Driven wheel of a robot's wrist belt. Datum: the end face of the gearbox's input sleeve, outward.

- Sleeve: 68 mm across, with a 42 mm spigot 3 mm long and four M5 threads on a 56 mm circle.
- Belt: 8 mm pitch, HTD 8M, 20 mm wide, running from 2 to 22 mm. The driver has 24 teeth and a flange on the gearbox side only. The ratio must be 38:24.
- Torque 27 N m at most; speed up to 3,090 rpm, both ways.
- A second shaft, 24 mm across, runs through the middle at another speed. Its bearing, 20 x 42 x 12 mm, sits here from 13.5 to 25.5 mm. It must be free to float 1 mm inward, and its outer ring carries O-rings against creep.
- The next pulley starts at 27.5 mm.
- Dry room; 300 a year.

One piece has to be belt wheel, coupling and bearing seat, all running true. I turn it from C45 and mill the 38 grooves; at 300 a year this needs no special tool.

The toothed part is 23 mm long, 1.5 mm wider than the belt needs on average each side. A 104 mm flange closes the outer end, and the driver's flange guards the other. Whole length: 25.5 mm, 2 mm short of the next pulley.

A 42 mm recess, 4 mm deep, centres the wheel on the spigot. Four sunk M5 screws drive it by friction: 4 x 7 kN x 0.15 x 28 mm = 118 N m, against 27. Their heads lie below the face.

At the outer end a 42 mm bore, 13 mm deep, holds the 12 mm bearing and gives it the 1 mm of float. Between the two bores a 36 mm hole clears the inner shaft by 6 mm.

CAD program (build123d, mm):

```python
"""J5 pulley."""

import math
from collections import namedtuple
from itertools import accumulate
from build123d import *

X, Y, Z = Vector(1, 0, 0), Vector(0, 1, 0), Vector(0, 0, 1)
STOCK = 4  # a cut reaches 1 more than this above its face, unless told otherwise
Metric = namedtuple("Metric", "pitch core clear head sink")
M = {
    3: Metric(0.5, 2.5, 3.4, 5.5, 6.5), 4: Metric(0.7, 3.3, 4.5, 7, 8), 5: Metric(0.8, 4.2, 5.5, 8.5, 10), 6: Metric(1, 5, 6.6, 10, 11),
    8: Metric(1.25, 6.8, 9, 13, 14), 10: Metric(1.5, 8.5, 11, 16, 18), 12: Metric(1.75, 10.2, 13.5, 18, 20),
    16: Metric(2, 14, 17.5, 24, 26), 20: Metric(2.5, 17.5, 22, 30, 33), 24: Metric(3, 21, 26, 36, 40),
}
KEYS = {20: (6, 6, 3.5, 2.8), 24: (8, 7, 4, 3.3), 35: (10, 8, 5, 3.3)}


def facing(at, out):
    """A plane at that point whose normal is out."""
    return Plane(at, x_dir=Y if abs(out.X) > 0.9 else (X - out * out.X), z_dir=out)


def spaced(count, first=0.0):
    return [first + 360 * k / count for k in range(count)]


def polar(r, angle):
    return r * math.cos(math.radians(angle)), r * math.sin(math.radians(angle))


def on(plane, spots):
    return [plane.from_local_coords((x, y, 0)) for x, y in spots]


def around(plane, circle, angles):
    return on(plane, [polar(circle / 2, a) for a in angles])


Holes = namedtuple("Holes", "name at out d depth kind fine lead", defaults=["drill", 0, 0])  # kind: drill, ream, tap or tap through; fine: the pitch of a fine thread; lead: a plain hole's countersink
Seat = namedtuple("Seat", "name at out d depth above cored lead", defaults=[0, STOCK + 1, 0, 0])  # a round face, pocket or bore
Pad = namedtuple("Pad", "name plane length width radius above", defaults=[STOCK + 1])  # a flat face or pocket


def thread_of(holes):
    return M[holes.d]._replace(pitch=holes.fine, core=holes.d - holes.fine) if holes.fine else M[holes.d]


def drilled_depth(holes):
    """A blind thread's core hole goes on under it."""
    return holes.depth + (4 * thread_of(holes).pitch if holes.kind == "tap" else 0)


def cutters(f):
    """The room that a face, bore or pattern of holes takes."""
    if isinstance(f, Pad):
        return [Solid.extrude(f.plane * belt(oblong(-f.length / 2, f.length / 2, -f.width / 2, f.width / 2, f.radius)), f.plane.z_dir * f.above)]
    r = f.d / 2
    mouth = lambda above: [(r, -f.lead), (r + f.lead, 0), (r + f.lead, above)] if f.lead else [(r, above)]
    if isinstance(f, Seat):
        points = [(0, -f.depth), (r, -f.depth), *mouth(f.above), (0, f.above)]
    elif f.kind == "tap":
        core, floor = thread_of(f).core / 2, drilled_depth(f)
        points = [(0, -floor - 0.6 * core), (core, -floor), (core, -f.depth), (r, -f.depth), (r, 0.5), (0, 0.5)]
    else:
        points = [(0, -f.depth - 0.6 * r), (r, -f.depth), *mouth(0.5), (0, 0.5)]
    tool = spun(points)
    return [tool.moved(facing(p, f.out).location) for p in f.at]


def machine(features):
    """Cuts the faces and bores, and then the holes, into the part that is being built."""
    for drilled in (False, True):
        if tools := [tool for f in features if isinstance(f, Holes) == drilled for tool in cutters(f)]:
            add(tools, mode=Mode.SUBTRACT, clean=False)


def half_section(points):
    """A half section through (radius, z) points, to revolve about z."""
    return Face(Wire.make_polygon([(r, 0, z) for r, z in points]))


def spun(points):
    return Solid.revolve(half_section(points), 360, Axis.Z)


def steps(outside, inside=(), start=0.0, edge=0.5):
    """The half section of a turned piece from its (diameter, length) steps along z, with its outer corners chamfered."""
    def wall(rows):
        ends = list(accumulate([start, *(length for _, length in rows)]))
        return [p for (d, _), a, b in zip(rows, ends, ends[1:]) for p in ((d / 2, a), (d / 2, b))]

    length = sum(n for _, n in outside)
    loop = wall(outside) + wall(inside or [(0, length)])[::-1]
    points = []
    for before, p, after in zip(loop[-1:] + loop, loop, loop[1:] + loop[:1]):
        a, b = Vector(*before) - Vector(*p), Vector(*after) - Vector(*p)
        size = min(edge, a.length / 2.5, b.length / 2.5)
        if p[0] and b.cross(a).Z > 0 and size >= 0.2:
            points += [(p[0] + v.X * size, p[1] + v.Y * size) for v in (a.normalized(), b.normalized())]
        else:
            points.append(p)
    return points


def belt(circles, grow=0.0):
    """The outline round (x, y, radius) circles, counter-clockwise; a negative radius is a hollow."""
    circles = [(x, y, r + grow) for x, y, r in circles]
    ways = [math.atan2(b[1] - a[1], b[0] - a[0]) - math.asin((b[2] - a[2]) / math.dist(a[:2], b[:2])) for a, b in zip(circles, circles[1:] + circles[:1])]
    touch = lambda c, way: (c[0] + c[2] * math.sin(way), c[1] - c[2] * math.cos(way))
    edges = []
    for k, c in enumerate(circles):
        turn = math.copysign((math.copysign(1, c[2]) * (ways[k] - ways[k - 1])) % math.tau, c[2])
        edges.append(Edge.make_three_point_arc(*(touch(c, ways[k - 1] + turn * part) for part in (0, 0.5, 1))))
        edges.append(Edge.make_line(touch(c, ways[k]), touch(circles[(k + 1) % len(circles)], ways[k])))
    return Face(Wire(edges))


def oblong(x0, x1, y0, y1, r):
    """The corner circles of a rounded rectangle."""
    return [(x0 + r, y0 + r, r), (x1 - r, y0 + r, r), (x1 - r, y1 - r, r), (x0 + r, y1 - r, r)]


def hub_keyway(shaft, z0, z1):
    """The keyway of a hub, on +x."""
    width, _, _, depth = KEYS[shaft]
    with Locations((0, 0, z0)):
        Box(shaft / 2 + depth, width, z1 - z0, align=(Align.MIN, Align.CENTER, Align.MIN), mode=Mode.SUBTRACT)


SHAFT_BEARING = (20, 42, 12)


def ring_of(z, circle, count, first=0.0):
    return around(Plane.XY.offset(z), circle, spaced(count, first))


def sunk_screws(name, points, out, size, sink, grip):
    """Counterbored clearance holes; the points are where the heads bear."""
    return [Seat(f"{name} counterbores", points, out, M[size].sink, 0, sink), Holes(f"{name} holes", points, out, M[size].clear, grip + 2)]


Sleeve = namedtuple("Sleeve", "d bore spigot proud screw circle count")
J5_SLEEVE = Sleeve(68, 26, 42, 10, 5, 56, 4)
SLEEVE_SPIGOT = 3
wheel_screws = lambda sleeve, grip: ring_of(grip, sleeve.circle, sleeve.count)
Pulley = namedtuple("Pulley", "count teeth section")
BELT_PITCH = 8
GROOVE_R, GROOVE_DEPTH, GROOVE_FLARE, TIP_R = 2.65, 3.6, 7, 1  # ISO 13050 H8M
J5_TEETH = 38
pulley_d = lambda count: round(count * BELT_PITCH / math.pi - 1.37, 2)
blank_d = lambda count: math.ceil(pulley_d(count) + 1.2)  # the mill cuts the tips as well


def pulley_outline(count):
    """Round-bottomed grooves, whose flanks open outward into rounded tips."""
    root, crest = pulley_d(count) / 2 - GROOVE_DEPTH + GROOVE_R, pulley_d(count) / 2 - TIP_R
    half = GROOVE_FLARE + math.degrees(math.asin((GROOVE_R + TIP_R - root * math.sin(math.radians(GROOVE_FLARE))) / crest))
    return [circle for a in spaced(count) for circle in ((*polar(crest, a - half), TIP_R), (*polar(root, a), -GROOVE_R), (*polar(crest, a + half), TIP_R))]


J5_PULLEY_LENGTH = 25.5
J5_PULLEY_GRIP = 18
BEARING_FLOAT = 1
FLOATING_SEAT = (SHAFT_BEARING[1], SHAFT_BEARING[2] + BEARING_FLOAT)
J5_PULLEY = Pulley(J5_TEETH, (0, 23), steps([(blank_d(J5_TEETH), 23), (104, J5_PULLEY_LENGTH - 23)], [(J5_SLEEVE.spigot, SLEEVE_SPIGOT + 1), (36, J5_PULLEY_LENGTH - SLEEVE_SPIGOT - 1 - FLOATING_SEAT[1]), FLOATING_SEAT]))
J5_PULLEY_CUTS = sunk_screws("screw", wheel_screws(J5_SLEEVE, J5_PULLEY_GRIP), Z, J5_SLEEVE.screw, J5_PULLEY_LENGTH - J5_PULLEY_GRIP, J5_PULLEY_GRIP)
wheel = J5_PULLEY
shaft = 0
cuts = J5_PULLEY_CUTS

with BuildPart() as part:
    revolve(half_section(wheel.section), Axis.Z)
    with BuildSketch(Plane.XY.offset(wheel.teeth[0])) as grooves:
        Circle(blank_d(wheel.count) / 2 + 1)
        add(belt(pulley_outline(wheel.count)), mode=Mode.SUBTRACT)
    extrude(grooves.sketch, amount=wheel.teeth[1] - wheel.teeth[0], dir=Z, mode=Mode.SUBTRACT)
    if shaft:
        hub_keyway(shaft, 0, wheel.teeth[1] + 10)
    machine(cuts)

result = part.part
```
